Each end of a robot's carbon rods needs a fork that pivots on a cross shaft. There are twelve in a robot, so 2,400 a year.

Datum: the pivot pin's centre.
- Pin: 3 mm, held in two flanged bearings of 3 x 8 x 4 mm (flange 9.5 x 0.9). Their inner rings clamp on bosses 6.2 mm apart, so they lie from 3.1 to 7.1 mm either side. One bearing is fixed; a wave washer of 10 mm outside diameter, 0.4 mm when pressed, preloads the other.
- Shaft end: a tongue 5 mm thick and 8 mm high, reaching 13 mm inward from the pin.
- Rod: 9 mm outside diameter, square to the pin, its end 17 mm from the pin's centre.
- Swing: 48° each way. An eight-sided barrel, 23 mm across flats and 24.4 mm over its rounded corners, ends 23 mm inward of the pin.

Take 120 N along the rod, reversing at every move. Keep it light. Bearings must be replaceable.

The bearings fix the layout: two cheeks, each with an 8 mm seat, 14 mm over all. Aluminium 7075 keeps the fork light and gives the fixed bearing a hard seat.

The fork is milled. Both seats are reamed in line through the solid before the throat is cut, so the cheeks cannot spring apart under the reamer. One seat is 7.99 mm for a press fit. The other is 8.01 mm, so its bearing slides under the washer, and its flange recess is 0.4 mm deeper to make room for it.

The throat is 6.8 mm wide, 0.3 mm clear of each boss. At full swing the tongue reaches 13 sin 48° + 4 cos 48° = 12.3 mm along the fork, so the throat goes to 13.5 mm. The fork is 12 mm wide; 0.5 mm more on each side would touch the barrel's corners.

The rod is bonded in a socket 9.1 mm wide and 9 mm deep. At 120 N the glue sees about 0.5 MPa.

CAD program (OpenSCAD, mm):

```openscad
// Rod fork. The pin lies along z, the rod goes off along +x. The lower cheek has the tight seat, the upper one the sliding seat and room for the wave washer.

$fn = 96;
eps = 0.01;

LEAD_IN = 0.5;
BOSS_W = 6.2;
// F693
PIN_BEARING_D = 8;
PIN_BEARING_W = 4;
PIN_BEARING_FLANGE = [9.5, 0.9];
PIN_FACE = BOSS_W / 2 + PIN_BEARING_W;
PIN_SEATS = [PIN_BEARING_D - 0.01, PIN_BEARING_D + 0.01];
WAVE_WASHER_L = 0.4;
FORK_W = 12;
FORK_T = 14;
FORK_L = 26;
FORK_GAP = 6.8;
FORK_THROAT = 13.5;
FORK_THROAT_R = 2.2;
FORK_SOCKET = [9.1, 9];
FLANGE_SEAT = PIN_FACE - PIN_BEARING_FLANGE[1];
FLANGE_RECESS = 10.2;

// Hole going down from z = 0
module drill(d, depth) {
    translate([0, 0, -depth])
        cylinder(d = d, h = depth + eps);
}

// 45 degree chamfer at the mouth of a hole that opens at z = 0
module chamfer_mouth(d, width = LEAD_IN) {
    translate([0, 0, -width - eps])
        cylinder(r1 = d / 2 - eps, r2 = d / 2 + width + eps, h = width + 2 * eps);
}

module blank() {
    linear_extrude(FORK_T, center = true) {
        circle(d = FORK_W);
        translate([0, -FORK_W / 2])
            square([FORK_L, FORK_W]);
    }
}

module throat() {
    rotate([90, 0, 0])
        linear_extrude(2 * FORK_W, center = true)
            translate([FORK_THROAT - FORK_L / 2, 0])
                offset(r = FORK_THROAT_R)
                    square([FORK_L - 2 * FORK_THROAT_R, FORK_GAP - 2 * FORK_THROAT_R], center = true);
}

// Bearing seat in the upper cheek, with the flange recess
module pin_seat(seat, washer) {
    recess = FORK_T / 2 - FLANGE_SEAT + washer;
    translate([0, 0, FORK_T / 2]) {
        drill(seat, FORK_T / 2);
        drill(FLANGE_RECESS, recess);
        translate([0, 0, -recess])
            chamfer_mouth(seat, 0.2);
    }
}

difference() {
    blank();
    throat();
    rotate([180, 0, 0])
        pin_seat(PIN_SEATS[0], 0);
    pin_seat(PIN_SEATS[1], WAVE_WASHER_L);
    translate([FORK_L, 0, 0])
        rotate([0, 90, 0]) {
            drill(FORK_SOCKET[0], FORK_SOCKET[1]);
            chamfer_mouth(FORK_SOCKET[0], LEAD_IN);
        }
}
```
